The top of a bedside chest carries a lamp and whatever is put down at night, up to 20 kg. It also ties the two sides together. Positions are from its centre.

- Finished outline 400 x 270 mm, including a 3 mm edging all round.
- The sides stand with their inner faces 370 mm apart. Each has four 6 mm dowels standing 11 mm up, at x = ±191 and y = ±30 and ±90.
- A sliding board runs 1 mm below the underside and must stay free. When drawn and loaded, its rear edge presses up with about 57 N.
- Metal corner caps are screwed into the edges at mid-height, 12 and 34.5 mm from each corner. The 2.5 mm screws reach 10.5 mm in from the finished edge.
- Room humidity is 30–70%.
- 300 are needed each year.

Sag sets the thickness, because a board slides only 1 mm below. In 15 mm veneered plywood, 200 N across the middle of the 370 mm span gives about 0.4 mm (FL³/48EI, E = 7 GPa). Plywood also holds its size across the depth, so it can be glued rigidly to both sides.

The panel is routed to 394 x 264 mm, leaving 3 mm all round for the edging. Eight 6 mm holes in the underside take the dowels. They are 12 mm deep, which gives 1 mm of spare depth and leaves 3 mm under the show face.

The cap pilots, 1.8 mm across in the panel, are bored through the edging and panel together in a jig, so they line up. They go 11.5 mm in from the finished edge, 1 mm deeper than the screws.

The model, in OpenSCAD:

```openscad
// Top. Origin: its middle.

$fn = 96;

WIDTH = 400;
DEPTH = 270;
BOARD = 15;  // veneered plywood
LIP = 3;  // lippings go on after the veneer, so that their glue lines show
SPARE = 1;  // a hole, slot or seat is this much deeper or longer than what goes into it
INNER = WIDTH - 2 * BOARD;
TRIM_L = 12;
TRIM_PILOT = 1.8;
DOWEL_D = 6;
DOWEL_IN = 11;
// in each joint; the top's stand back from the side's inner face
DOWELS = 4;
DOWEL_PITCH = 60;
DOWEL_X = 6;
DOWEL_Y = [for (i = [0 : DOWELS - 1]) DEPTH / 2 + (i - (DOWELS - 1) / 2) * DOWEL_PITCH];
BRASS = 1.5;
CAP_HOLES = [12, 34.5];
TRIM_DEPTH = TRIM_L - BRASS + SPARE;
eps = 0.01;

// Where the screws of two caps lie along one edge of the top, from its middle.
function cap_pilots(length) = [for (s = [-1, 1], at = CAP_HOLES) s * (length / 2 - at)];

module top() {
    difference() {
        cube([WIDTH - 2 * LIP, DEPTH - 2 * LIP, BOARD], center = true);
        for (s = [-1, 1]) {
            for (y = DOWEL_Y)
                translate([s * (INNER / 2 + DOWEL_X), y - DEPTH / 2, -BOARD / 2 - eps])
                    cylinder(d = DOWEL_D, h = DOWEL_IN + SPARE + eps);
            for (x = cap_pilots(WIDTH))
                translate([x, s * DEPTH / 2, 0])
                    rotate([s * 90, 0, 0])
                        cylinder(d = TRIM_PILOT, h = TRIM_DEPTH);
            for (y = cap_pilots(DEPTH))
                translate([s * WIDTH / 2, y, 0])
                    rotate([0, -s * 90, 0])
                        cylinder(d = TRIM_PILOT, h = TRIM_DEPTH);
        }
    }
}

top();
```
